In a robot vacuum, air leaves the filter sideways and must turn up into the fan. Design the duct between them. The datum is the fan's axis on the top of the ABS chassis floor, with y toward the rear.

- The filter's outlet is 38 wide and 13 high, from height 4 to 17, in a wall at y 29.8. A 4 mm foam ring between wall and duct is to be squeezed to about 2.8.
- The fan has a 28 mm inlet and weighs 112 g. Its mounting face is at height 22.5, with three 2.2 mm screws on a 45 mm square. A foam ring, 46 across outside and 30 inside, is squeezed to 2 mm beneath it.
- Two chassis pegs, 2.7 across and 2.4 high, stand at (22.5, 22.5) and (-22.5, -22.5).
- Free room: x from -33 to 31, y from -27.5.
- Suction inside is 3 kPa, and the joint to the floor must stay airtight.
- 60,000 a year.

The chassis floor can serve as the duct's bottom, so I make a box that is open below and weld it on by ultrasound. It is ABS, like the chassis, because the two have to melt together. A ridge 0.9 mm wide and 0.4 high runs round the foot and melts to make the seal. Flanges on two sides give the welding horn something to press on.

The box is 54 mm square with 2 mm walls. Its roof is at height 20.5, which leaves 2 mm for the squeezed foam ring. Four corner bosses rise to 22.5 and carry the fan; three of them take screws. All four are also hollow from below, and two of them drop over the pegs, so the duct can't shift while it is welded.

At 3 kPa, air presses on the 50 mm square roof with about 7.5 N. That pushes the duct onto its weld and doesn't peel it. The side inlet needs one slide in the mould.

CAD program (FreeCAD, mm):

```python
"""Fan duct, drawn in its place in the robot: the brief's datum, the fan's axis on the top of the chassis floor, is at (-66, 41, 13.5)."""

import math
import FreeCAD as App
import Part
from FreeCAD import Vector

WALL = 2
DRAFT = 0.6  # degrees
COVE = WALL / 2  # radius of the inside corners between walls
SMALL_BOSS = 4.6
SMALL_PILOT = 1.75
DIRECTOR_W, DIRECTOR_H = 0.9, 0.4  # the ridge that melts in an ultrasonic weld
UNDERSIDE = 11.5
FLOOR = UNDERSIDE + WALL

FAN = (-66, 41)
DUCT_W = 54
DUCT_TOP = 34
FAN_Z = 36
DUCT_CORNERS = [(FAN[0] + a * 22.5, FAN[1] + b * 22.5) for a, b in ((1, 1), (1, -1), (-1, -1), (-1, 1))]
AIR_W, AIR_Z = 38, (17.5, 30.5)  # the way from the filter to the fan


def outline(corners, z):
    """A closed wire about the fan's axis; corners are square and given as (x, y, radius)."""
    points = [Vector(FAN[0] + x, FAN[1] + y, z) for x, y, r in corners]
    ends = []
    for i, p in enumerate(points):
        r = corners[i][2]
        u = (points[i - 1] - p).normalize()
        v = (points[(i + 1) % len(points)] - p).normalize()
        ends.append((p + u * r, p + (u + v) * (r * (1 - math.sqrt(0.5))), p + v * r))
    edges = []
    for i, (first, middle, last) in enumerate(ends):
        if corners[i][2] > 0:
            edges.append(Part.Arc(first, middle, last).toShape())
        edges.append(Part.LineSegment(last, ends[(i + 1) % len(ends)][0]).toShape())
    return Part.Wire(edges)


def square(w, r, z, inset=0):
    a, r = w / 2 - inset, r - inset
    return outline([(a, -a, r), (a, a, r), (-a, a, r), (-a, -a, r)], z)


def cross(w, h, r, z, inset=0):
    """Two crossing oblongs with a radius on each sharp outside corner."""
    a, b, r = w / 2 - inset, h / 2 - inset, r - inset
    return outline([
        (a, -b, r), (a, b, r), (b, b, 0),
        (b, a, r), (-b, a, r), (-b, b, 0),
        (-a, b, r), (-a, -b, r), (-b, -b, 0),
        (-b, -a, r), (b, -a, r), (b, -b, 0),
    ], z)


def cored(points, mouth, bottom, *wall):
    """Holes along z with a lead-in; wall is (diameter, depth) from the mouth down."""
    way = math.copysign(1, bottom - mouth)
    axis = Vector(0, 0, way)
    (d1, lead), (d2, depth) = wall
    solids = []
    for x, y in points:
        lead_in = Part.makeCone(d1 / 2 + 0.3, d1 / 2, lead, Vector(x, y, mouth), axis)
        bore = Part.makeCone(d1 / 2, d2 / 2, depth - lead, Vector(x, y, mouth + way * lead), axis)
        solids.append(lead_in.fuse(bore))
    return solids


def pilots(d, points, mouth, bottom):
    """Drafted holes for thread-forming screws."""
    depth = abs(bottom - mouth)
    return cored(points, mouth, bottom, (d, 0.35), (d - 0.019 * depth, depth))


def seats(d, points, mouth, bottom):
    """Bores for pins, shafts and bushes; d holds at the bottom, and a deep one is drafted."""
    depth = abs(bottom - mouth)
    return cored(points, mouth, bottom, (d + 0.019 * depth * (depth > 7.5), 0.35), (d, depth))


def director(outer, outer_r, inner, inner_r, start, way):
    """An energy director of 80 degrees, drawn as moulded: it reaches into the other piece, and melts away in the weld."""
    end = start + way * DIRECTOR_H
    inset = DIRECTOR_H * math.tan(math.radians(40))
    outside = Part.makeLoft([square(outer, outer_r, start), square(outer, outer_r, end, inset)], True, True)
    inside = Part.makeLoft([square(inner, inner_r, start), square(inner, inner_r, end, -inset)], True, True)
    return outside.cut(inside)


def make_fan_duct():
    inner = DUCT_W - 2 * WALL
    slope = math.tan(math.radians(DRAFT))

    duct = Part.makeLoft([
        square(DUCT_W, 4, FLOOR),
        square(DUCT_W, 4, DUCT_TOP, (DUCT_TOP - FLOOR) * slope),
    ], True, True)
    flange_w, flange_h = DUCT_W + 6, DUCT_W - 8
    flanges = Part.makeBox(flange_w, flange_h, WALL, Vector(FAN[0] - flange_w / 2, FAN[1] - flange_h / 2, FLOOR))  # flanges for the welding horn
    duct = duct.fuse(flanges).removeSplitter()
    roots = [
        e for e in duct.Edges
        if abs(e.CenterOfMass.z - FLOOR - WALL) < 0.001
        and abs(abs(e.CenterOfMass.x - FAN[0]) - DUCT_W / 2) < 0.1
    ]
    duct = duct.makeFillet(COVE / 2, roots)

    bosses = [Part.makeCylinder(SMALL_BOSS / 2, FAN_Z - DUCT_TOP, Vector(x, y, DUCT_TOP)) for x, y in DUCT_CORNERS]
    duct = duct.multiFuse(bosses).removeSplitter()

    ceiling = DUCT_TOP - WALL
    room = Part.makeLoft([
        cross(inner, inner - 9.6, 1.5, FLOOR),
        cross(inner, inner - 9.6, 1.5, ceiling, (ceiling - FLOOR) * slope),
    ], True, True)
    room = room.makeFillet(COVE, [e for e in room.Edges if abs(e.CenterOfMass.z - ceiling) < 0.001])
    duct = duct.cut(room)

    air_way = Part.makeBox(AIR_W, 4, AIR_Z[1] - AIR_Z[0], Vector(FAN[0] - AIR_W / 2, FAN[1] + DUCT_W / 2 - 3, AIR_Z[0]))
    air_way = air_way.makeFillet(2, [e for e in air_way.Edges if abs(e.Length - 4) < 0.001])
    duct = duct.cut(air_way)

    duct = duct.cut(Part.makeCylinder(15, WALL + 2, Vector(FAN[0], FAN[1], ceiling - 1)))
    for hole in pilots(SMALL_PILOT, DUCT_CORNERS, FAN_Z, 25.2):
        duct = duct.cut(hole)
    for hole in seats(2.7, DUCT_CORNERS, FLOOR, 24):  # two of these take the chassis's pegs
        duct = duct.cut(hole)

    outer, inner = DUCT_W - WALL + DIRECTOR_W, DUCT_W - WALL - DIRECTOR_W
    ridge = director(outer, 3 + DIRECTOR_W / 2, inner, 3 - DIRECTOR_W / 2, FLOOR, -1)
    return duct.fuse(ridge).removeSplitter()


result = make_fan_duct()
Part.show(result)
```
